Along the top of each side's locker doors on a delivery vehicle runs a visible bar. It closes the door field and holds the upper hinge pins of four door columns. Datum: the bar's mid-length, on the body's outer face, x along it.

- Height available: 30.5 mm between the doors' upper edge and a body rail, with visible gaps of 2 mm or more.
- Depth: 30 mm, from the outer face to a sheet frame behind.
- 5 mm pins, driven in upright, 8 mm behind the outer face at x = -750.5, -370.5, 9.5 and 389.5.
- Held from behind by 4.2 mm tapping screws at x = ±300 and ±700, 16 mm above the doors' upper edge.
- Posts are welded under its ends; the corners lie at x = ±781.5.
- Someone leaning on an open door loads a pin with 350 N sideways.
- Rain; it must match the body's colour. 400 a year.

A hollow bar holds a pin better than a solid strip of the same weight, because the pin passes two walls. I use 30 x 25 x 2 tube of aluminium 6063-T6. It fills the depth, so the outside is flush and the back rests on the frame, and its 25 mm of height leave 5.5 mm for the gaps above and below.

The 5 mm holes go through both walls, 21 mm apart inside, and hold the driven pin upright. At 350 N the lower wall bears about 40 MPa. The pin near the middle falls between screws 600 mm apart: 350 x 600 / 4 = 52 N m, or about 35 MPa in the bar beside the pin's holes.

It is sawn to 1,563 mm. The four screws get 3.3 mm pilot holes in the rear wall only, so the face stays clean. Welding can pull the bar, so it is drilled in a jig after the surround is welded, and then painted.

The model, in build123d:

```python
"""Surround head. Its origin is in the middle of the bar's section, 15 mm behind the outer face; y points inward, z up."""

from functools import cache
from build123d import *

BODY_Y = 460
TUBE_WALL = 2
TUBE_R = 4
COLUMN = 380
DOOR_GAP = 3
COLUMNS = (-2 * COLUMN, -COLUMN, 0, COLUMN)
FIELD_X = 2 * COLUMN
HINGE_IN = 8
HINGE_D = 5
SURROUND_DEPTH = 30
SURROUND_H = 25
SURROUND_W = 20
CARCASS_X = FIELD_X + DOOR_GAP / 2 + SURROUND_W
SURROUND_SCREW_X = (-700, -300, 300, 700)
PILOT = 3.3
X, Y, Z = Vector(1, 0, 0), Vector(0, 1, 0), Vector(0, 0, 1)


def at(x, y, z, axis=Z, across=None):
    """A place whose z runs along axis."""
    axis = Vector(axis).normalized()
    return Plane((x, y, z), x_dir=across or (Y if abs(axis.X) > 0.9 else X - axis * axis.X), z_dir=axis).location


def rod(d, z0, z1, place=Location()):
    return place * Solid.make_cylinder(d / 2, z1 - z0, Plane.XY.offset(z0))


def holes(places, d, depth, above=0):
    add([rod(d, -depth, above, place) for place in places], mode=Mode.SUBTRACT)


def box_tube(plane, w, h, length, wall=TUBE_WALL, radius=TUBE_R):
    with BuildPart() as part:
        with BuildSketch(plane):
            RectangleRounded(w, h, radius)
            RectangleRounded(w - 2 * wall, h - 2 * wall, radius - wall, mode=Mode.SUBTRACT)
        extrude(amount=length / 2, both=True)
    return part.part


HINGE_X, HINGE_Y = DOOR_GAP / 2 + HINGE_IN, HINGE_IN - BODY_Y
SURROUND_Y, SURROUND_R = SURROUND_DEPTH / 2 - BODY_Y, 2.5


@cache
def surround_bar():
    with BuildPart() as part:
        add(box_tube(Plane.YZ, SURROUND_DEPTH, SURROUND_H, 2 * CARCASS_X, radius=SURROUND_R))
        holes([Pos(x + HINGE_X, HINGE_Y - SURROUND_Y, SURROUND_H / 2) for x in COLUMNS], HINGE_D, SURROUND_H)
        holes([at(x, SURROUND_DEPTH / 2, 0, Y) for x in SURROUND_SCREW_X], PILOT, 4)
    return part.part


result = surround_bar()
```
